Two of these pins carry a paint roller between the arms of its frame, so 60,000 are needed a year. Each sits in a 6 mm thick aluminium arm, in a 6.0 mm hole that is countersunk at 90 degrees to 7.5 mm on the outer face, and must not come out or stand proud there. On the inner face it enters the roller's plastic end cap, whose hole is 8.2 to 8.5 mm across and 35 mm deep and turns on it dry. The frame opens 32 mm wider than the longest roller, and that roller must pass the second pin's tip when it is pushed home on the first. A short roller may float 10 mm endwise and must stay on. The load is 25 N crosswise, anywhere along the pin, in water and wet paint.

The length is squeezed from two sides. At 29 mm the longest roller passes with 3 mm to spare, and a roller that floats 10 mm still has 19 mm of pin in its cap.

The diameter is 8 mm, to let the smallest cap turn freely, and a 2.5 mm high dome finds the hole. With 25 N at the tip, the 6.1 mm tail sees 25 × 29 / 22.3 = 33 MPa at the shoulder, so low-carbon steel is enough. C10C suits cold heading, which makes the pin without cutting waste at this volume; zinc plating guards it against water.

The shoulder seats square on the arm. The tail is knurled to 6.1 mm and pressed into the 6.0 mm hole. A hollow in its end, 4 mm across and 2.5 mm deep, lets the rim be flared into the countersink, flush with the arm.

CAD program (CadQuery, mm):

```python
"""Pin. As set: the shoulder is on z = 0, and the hollow tail is flared into the arm's countersink."""

import cadquery as cq

ARM_T = 6
PIN_SINK = 7.5
PIN_D, PIN_L, PIN_DOME = 8, 29, 2.5
TAIL_D = 6.1  # knurled, and pressed into the arm's drilled hole
HOLLOW_D, HOLLOW_DEPTH = 4, 2.5  # the hollow in the tail, its depth

flare = (PIN_SINK - TAIL_D) / 2
dome_r = ((PIN_D / 2) ** 2 + PIN_DOME**2) / (2 * PIN_DOME)

result = (
    cq.Workplane("XZ")
    .moveTo(0, PIN_L)
    .radiusArc((PIN_D / 2, PIN_L - PIN_DOME), dome_r)
    .lineTo(PIN_D / 2, 0)
    .lineTo(TAIL_D / 2, 0)
    .lineTo(TAIL_D / 2, flare - ARM_T)
    .lineTo(PIN_SINK / 2, -ARM_T)
    .lineTo(HOLLOW_D / 2 + flare, -ARM_T)
    .lineTo(HOLLOW_D / 2, flare - ARM_T)
    .lineTo(HOLLOW_D / 2, HOLLOW_DEPTH - ARM_T)
    .lineTo(0, HOLLOW_DEPTH - ARM_T)
    .close()
    .revolve(360, (0, 0, 0), (0, 1, 0))
)
```
